The last gear in a mower's track drive turns a 25 mm shaft with 140 N m rated and 240 N m at peak, in an oil bath. Its pinion has 14 teeth of module 2 with a profile shift of +0.3, lies 72 mm away and is toothed from 0 to 23 mm beyond the case's middle plane; the ratio must be close to 4.1. On the pinion's shaft a larger wheel of 50.25 mm tip radius fills -23 to -5 mm and its 34 mm hub runs on to 0, the case wall leaves a radius of 61 mm, spacers stand at -23 and 23, and the shaft has two opposite keyways for 8 x 7 keys, 45 long and 4 deep; 600 gears a year.

With 72 mm between centres, module 2 leaves 58 teeth for this wheel, a ratio of 4.14. It takes a shift of -0.3 to balance the pinion's. The tips then reach 59.4 mm and pass the case wall by just under 2.

The neighbouring shaft decides the rest. Its large wheel comes within 72 - 50.25 = 21.75 mm of my axis, so the hub can only be 40 mm across there. The teeth start at 1 mm, just past that wheel's hub, which gives a face of 22 mm. The hub runs the full 46 mm between the spacers, to use the whole length of the keys. If the pair counts as one and a half keys, they see 67 MPa at rated torque.

At peak the tooth force is 240 / 0.058 = 4.1 kN, roughly 235 MPa at the root. I therefore use 16MnCr5, turned, broached, hobbed and case hardened, with the bore ground last.

CAD program (build123d, mm):

```python
"""Final wheel."""

from functools import cache
from math import acos, cos, degrees, radians, sin, tan
from build123d import *

KEYS = {4: (4, 2.5, 1.8), 6: (6, 3.5, 2.8), 8: (7, 4, 3.3), 6.35: (6.35, 3.6, 2.9)}  # DIN 6885 and 1/4 inch: height, depth in shaft, depth in hub
LEAD_IN = 0.5
STAGES = [(2, 58, 14), (1.5, 65, 17), (1.25, 60, 20)]  # module, wheel, pinion, from the half shaft to the motor
SHIFTS = [0.3, 0, 0]  # profile shift in modules, added to the pinion and taken from the wheel
BACKLASH = 0.06
GEAR_END = 23
FINAL_FACE = 22
FINAL_HUB = 40
KEY_ANGLES = (0, 180)
OUTPUT_SEAT = 25


def polar(radius, angle, u=0, v=0):
    return (u + radius * cos(radians(angle)), v + radius * sin(radians(angle)))


def outline(*corners):
    """A flat shape through corners (u, v), or (u, v, radius) where they are rounded."""
    with BuildSketch() as shape:
        Polygon(*[corner[:2] for corner in corners], align=None)
        for u, v, radius in (corner for corner in corners if len(corner) > 2 and corner[2]):
            fillet(shape.vertices().sort_by_distance((u, v, 0))[0], radius)
    return shape.sketch


def turned(profile):
    """A round body about z from its half section (radius, z)."""
    with BuildPart() as body:
        revolve(Plane.XZ * outline(*profile), Axis.Z)
    return body.part


def hub_keyway(bore, key, angles=(0,)):
    """Cuts keyways in a bore along z, the first on its +x side."""
    with Locations(*[Rot(Z=angle) for angle in angles]):
        Box(bore / 2 + KEYS[key][2], key, 2000, align=(Align.MIN, Align.CENTER, Align.CENTER), mode=Mode.SUBTRACT)


def gear_outline(module, teeth, shift):
    """20 degree involute teeth, the first one on +x."""
    pitch_r = module * teeth / 2
    base, root, tip = pitch_r * cos(radians(20)), pitch_r + (shift - 1.25) * module, pitch_r + (shift + 1) * module

    def half_tooth(radius):
        roll = acos(min(base / radius, 1))
        return 90 / teeth + degrees((1 + 2 * shift / teeth) * tan(radians(20)) - radians(20) - tan(roll) + roll - BACKLASH / 2 / pitch_r)

    start = max(base, root)
    flank = [(radius, half_tooth(radius)) for radius in (start, (start + tip) / 2, tip)]
    edges = []
    for k in range(teeth):
        middle, step = 360 * k / teeth, 360 / teeth
        rising, falling = ([polar(radius, middle + way * angle) for radius, angle in flank] for way in (-1, 1))
        edges += [Edge.make_three_point_arc(*rising), Edge.make_line(rising[2], falling[2]), Edge.make_three_point_arc(*falling[::-1])]
        gap = [falling[0], *([polar(root, middle + flank[0][1]), polar(root, middle + step - flank[0][1])] if base > root else []), polar(start, middle + step - flank[0][1])]
        edges += [Edge.make_line(a, b) for a, b in zip(gap, gap[1:])]
    return Face(Wire(edges))


def profile_shift(stage, which):
    """Of a stage's wheel (1) or pinion (2)."""
    return SHIFTS[stage] * (1 if which == 2 else -1)


def tip_radius(stage, which):
    return STAGES[stage][0] * (STAGES[stage][which] / 2 + 1 + profile_shift(stage, which))


def cut_teeth(stage, which, start, end):
    gaps = Face(Wire.make_circle(tip_radius(stage, which) + 1)) - gear_outline(STAGES[stage][0], STAGES[stage][which], profile_shift(stage, which))
    extrude(Plane.XY.offset(start) * gaps, amount=end - start, dir=(0, 0, 1), mode=Mode.SUBTRACT)


def bored(bore, start, end):
    """A through bore from top to bottom, with a lead-in at each end."""
    return [(bore / 2 + LEAD_IN, end), (bore / 2, end - LEAD_IN), (bore / 2, start + LEAD_IN), (bore / 2 + LEAD_IN, start)]


FINAL_WHEEL = [(FINAL_HUB / 2, -GEAR_END), (FINAL_HUB / 2, GEAR_END - FINAL_FACE), (tip_radius(0, 1), GEAR_END - FINAL_FACE), (tip_radius(0, 1), GEAR_END), *bored(OUTPUT_SEAT, -GEAR_END, GEAR_END)]


def gear_wheel(profile, stage, which, bore, key, angles=(0,)):
    teeth = [z for r, z in profile if r == tip_radius(stage, which)]
    with BuildPart() as wheel:
        add(turned(profile))
        cut_teeth(stage, which, min(teeth), max(teeth))
        hub_keyway(bore, key, angles)
    return wheel.part


@cache
def make_final_wheel():
    return gear_wheel(FINAL_WHEEL, 0, 1, OUTPUT_SEAT, 8, KEY_ANGLES)


result = make_final_wheel()
```
